- Purpose: carries one of two telescopic slides on which a cart's battery draws out sideways.
- Datum: middle of the rail's length, the frame beams' underside (z = 0) and the slide's back (y = 0, with outward positive).
- The beams have M12 threads at x = ±570 and ±610, y = 46. The welded frame scatters by up to 3 mm in y.
- The slide's fixed member is 1410 long and 43 high, its top at z = -30. Nine M8 screws at a pitch of 160 hold it at z = -51.5.
- The battery's plug, 55 wide and 25 high, must pass over the slide between x = 634 and 690.
- Load: 2.8 kN, acting 1450 from the middle when drawn out.
- Near lead-acid cells.
- Quantity: 80 a year.

The slide hangs below the beams and faces sideways, so an angle fits: one leg bolted up, one leg to screw the slide to. It is folded from 8 mm S235, 75 × 75, which gives the M8 screws a full diameter of thread.

Drawn out, the battery levers on the rail. The far end pushes up with 2.8 × 860/1180 = 2.0 kN, and the near end hangs on its pair of M12 bolts with 4.8 kN. The slide is 28 thick, so its middle lies 46 + 14 = 60 inside these bolts, while the upper leg bears on the beam at its edge, 29 outside them. They therefore pull with 4.8 × 89/29 = 15 kN, or 4.8 × 89/26 = 16 kN if the frame's scatter puts them 3 further out in their slots, which is still light for them. The leg is the weaker: at the edge of the bolt heads, 47 from the load, about 100 of its length takes 4.8 × 47 = 226 Nm, or 210 N/mm² against the 235 of S235. With the bolts 3 further out it takes 4.8 × 50 = 240 Nm, or 225 N/mm². It holds, with very little in hand.

The bolt holes are slots, 19 × 13, long across the rail. They let it shift 3 each way, so both rails can be set parallel to the drawer before tightening.

The upper leg and the fold stop at x = ±630. Beyond that only the lower 45 of the upright leg runs on, to ±690, behind the slide. This opens a gap 30 high for the plug. Both ends are alike, so one part serves both sides. Paint protects it near the cells.

CAD program (FreeCAD, mm):

```python
"""Battery rail. An angle that is bolted under both beams, at z = 0, and carries a slide on y = 0. The battery's leads, and their plug, pass over its end."""

import math

import FreeCAD as App
import Part
from FreeCAD import Vector

PLATE = 12
LEDGE_Z = 372
BEAM_Z = LEDGE_Z - PLATE
CROSS_T = 8
CROSS_RADIUS = 10
SLIDE_TOP = 330
SLIDE_BAR = (21, 43)
SLIDE_SCREW_XS = [160 * k for k in range(-4, 5)]
FIXED_BAR_Z = SLIDE_TOP - SLIDE_BAR[1] / 2
RAIL_L, RAIL_H, RAIL_W, RAIL_FLANGE_L = 1380, 75, 75, 1260
RAIL_BOLTS, RAIL_SLOT = [(s * x, 46) for s in (-1, 1) for x in (570, 610)], (19, 13)  # the slots take up the scatter of the welded frame


def sheet_section(x, height, width, thickness, radius):
    """The section of a bent sheet."""
    outer = radius + thickness
    inner_mid = outer - radius * math.sqrt(0.5)
    outer_mid = outer - outer * math.sqrt(0.5)
    a = Vector(x, 0, -height)
    b = Vector(x, 0, -outer)
    c = Vector(x, outer, 0)
    d = Vector(x, width, 0)
    e = Vector(x, width, -thickness)
    f = Vector(x, outer, -thickness)
    g = Vector(x, thickness, -outer)
    h = Vector(x, thickness, -height)
    edges = [
        Part.makeLine(a, b),
        Part.Arc(b, Vector(x, outer_mid, -outer_mid), c).toShape(),
        Part.makeLine(c, d),
        Part.makeLine(d, e),
        Part.makeLine(e, f),
        Part.Arc(f, Vector(x, inner_mid, -inner_mid), g).toShape(),
        Part.makeLine(g, h),
        Part.makeLine(h, a),
    ]
    return Part.Face(Part.Wire(edges))


def slot(x, y, length, width, depth):
    """A slot along y, cut down from z = 0."""
    r = width / 2
    d = (length - width) / 2
    a, b = Vector(x + r, y + d, 0), Vector(x - r, y + d, 0)
    c, e = Vector(x - r, y - d, 0), Vector(x + r, y - d, 0)
    edges = [
        Part.Arc(a, Vector(x, y + d + r, 0), b).toShape(),
        Part.makeLine(b, c),
        Part.Arc(c, Vector(x, y - d - r, 0), e).toShape(),
        Part.makeLine(e, a),
    ]
    return Part.Face(Part.Wire(edges)).extrude(Vector(0, 0, -depth))


RAIL_TAPS, RAIL_END_H = [(x, FIXED_BAR_Z - BEAM_Z) for x in SLIDE_SCREW_XS], RAIL_H - (BEAM_Z - SLIDE_TOP)

section = sheet_section(-RAIL_FLANGE_L / 2, RAIL_H, RAIL_W, CROSS_T, CROSS_RADIUS)
rail = section.extrude(Vector(RAIL_FLANGE_L, 0, 0))
web = Part.makeBox(RAIL_L, CROSS_T, RAIL_END_H, Vector(-RAIL_L / 2, 0, -RAIL_H))
rail = rail.fuse(web).removeSplitter()

cuts = [slot(x, y, *RAIL_SLOT, CROSS_T) for x, y in RAIL_BOLTS]
cuts += [Part.makeCylinder(8 / 2, CROSS_T, Vector(x, 0, z), Vector(0, 1, 0)) for x, z in RAIL_TAPS]
rail = rail.cut(cuts).removeSplitter()

result = rail
Part.show(result)
```
